This part joins a drive wheel's reducer to the front frame of a hinged robot chassis, and holds the pin of the hinge.

- Datum: the wheel's axle.
- Frame pad: 25 mm below the axle, 23 mm wide, from 70 to 162 mm ahead. It has M10 threads 86 and 148 mm ahead, and 8 mm dowels standing 10 mm proud 103 and 131 mm ahead.
- Reducer, on the outboard face: five M6 screws on a 106 mm circle, one 60 degrees up from aft, reaching 17 mm in.
- Hollow hinge pin, pressed in from inboard: 86 mm seat, 24.5 mm long.
- A 16 mm pin on the rear half reaches 17 mm in from inboard, 72 mm from the axle, 45 degrees up and forward. It must limit the hinge to 2 degrees each way.
- Load: 1.7 kN upward at the wheel and 5 kN fore and aft on the hinge pin.
- 3,000 a year.

One plate can take the reducer, the hinge pin and the frame's screws, so all three refer to the same bore. I mill it from 25 mm 6061-T6 plate in two set-ups.

- An eye of 120 mm diameter surrounds the 86 mm bore. The five M6 threads lie in that ring and get 17 mm of engagement.
- A tail 35 mm high and 162 mm long stands on the pad. Two M10 screws pass down through it; two reamed holes, 8.02 mm and 11.5 mm deep, slip over the dowels and set the axle square.
- The weakest section is at the first M10 hole. Counting the full arm, 1.7 kN × 86 mm = 146 N·m gives about 51 MPa; the hinge pin's pull about doubles that, well below yield.
- An ear carries a 21 mm hole round the 16 mm pin. The 2.5 mm of room at 72 mm gives the 2 degrees.
- Fillets of 7 mm ease the steps between eye, ear and tail.

The model, in CadQuery:

```python
"""Wheel carrier."""

import math
import cadquery as cq

WHEEL_D = 160
AXLE_Z = WHEEL_D / 2
WHEEL_BOLT_R = 53
WHEEL_HOLES = 15
WHEEL_PHASE = 60
EYE_R = 60
TAIL_END = 162
TAIL_Z = 90
WHEEL_CARRIER_X = (335, 360)
HINGE_SEAT_D = 86
TAIL_SCREW_Y, TAIL_DOWEL_Y = (86, 148), (103, 131)
HINGE_STOP_R = 72
HINGE_STOP_ANGLE = 135
HINGE_STOP_HOLE = 21
HINGE_EAR_R = 18
BOSS_Z = 55
DOWEL_D = 8
DOWEL_DEEP = 11.5
HINGE_SLIP = 0.02
CLEAR = {3: 3.4, 4: 4.5, 5: 5.5, 6: 6.6, 8: 9, 10: 11}
LEAD = 0.5  # lead-in chamfer of the hinge pin's seat and the dowel holes


def slope(angle):
    return math.tan(math.radians(angle))


def polar(r, angle):
    return r * math.cos(math.radians(angle)), r * math.sin(math.radians(angle))


def reamer_drill(d):
    return round(d, 1) - 0.25


def dowel_hole(at):
    """Reamed, with a lead-in, and the drill's point under it; it runs along +y."""
    d, deep = DOWEL_D + HINGE_SLIP, DOWEL_DEEP
    drill = reamer_drill(d) / 2
    return (
        cq.Workplane("XY", origin=at)
        .polyline([
            (0, deep + 0.5 + drill * slope(31)),
            (drill, deep + 0.5),
            (drill, deep),
            (d / 2, deep),
            (d / 2, LEAD),
            (d / 2 + LEAD + 0.01, -0.01),
            (0, -0.01),
        ])
        .close()
        .revolve(360, (0, 0, 0), (0, 1, 0))
    )


def through_seat(d, thick):
    """A bore through a plate that lies on z = 0, with a lead-in at each end."""
    return (
        cq.Workplane("XZ")
        .polyline([
            (0, 0),
            (d / 2 + LEAD, 0),
            (d / 2, LEAD),
            (d / 2, thick - LEAD),
            (d / 2 + LEAD, thick),
            (0, thick),
        ])
        .close()
        .revolve(360, (0, 0, 0), (0, 1, 0))
    )


def is_corner(edge):
    """The tail's end corners and the corners where tail and ear meet the eye."""
    x, y = edge.Center().x, edge.Center().y
    return x < 0 and (x < -TAIL_END + 1 or math.hypot(x, y) < EYE_R + 1)


thick = WHEEL_CARRIER_X[1] - WHEEL_CARRIER_X[0]
top, bottom = TAIL_Z - AXLE_Z, BOSS_Z - AXLE_Z

# An eye round the axle with a tail that stands on the frame; x points aft, y points up, and the axle is the origin.
tail = (
    cq.Workplane("XY")
    .center(-TAIL_END / 2, (top + bottom) / 2)
    .rect(TAIL_END, top - bottom)
    .extrude(thick)
)
ear = (
    cq.Workplane("XY")
    .pushPoints([polar(HINGE_STOP_R / 2, HINGE_STOP_ANGLE)])
    .slot2D(HINGE_STOP_R + 2 * HINGE_EAR_R, 2 * HINGE_EAR_R, HINGE_STOP_ANGLE)
    .extrude(thick)
)
part = (
    cq.Workplane("XY")
    .circle(EYE_R)
    .extrude(thick)
    .union(tail)
    .union(ear)
    .edges("|Z")
    .filter(is_corner)
    .fillet(7)
)

part = part.cut(
    cq.Workplane("XZ", origin=(0, top, thick / 2))
    .pushPoints([(-y, 0) for y in TAIL_SCREW_Y])
    .circle(CLEAR[10] / 2)
    .extrude(top - bottom)
)
for y in TAIL_DOWEL_Y:
    part = part.cut(dowel_hole((-y, bottom, thick / 2)))

part = part.cut(through_seat(HINGE_SEAT_D, thick))
part = part.cut(
    cq.Workplane("XY")
    .polarArray(WHEEL_BOLT_R, WHEEL_PHASE, 360, WHEEL_HOLES // 3)
    .circle(3)
    .extrude(thick)
)
part = part.cut(
    cq.Workplane("XY")
    .pushPoints([polar(HINGE_STOP_R, HINGE_STOP_ANGLE)])
    .circle(HINGE_STOP_HOLE / 2)
    .extrude(thick)
)

result = part
```
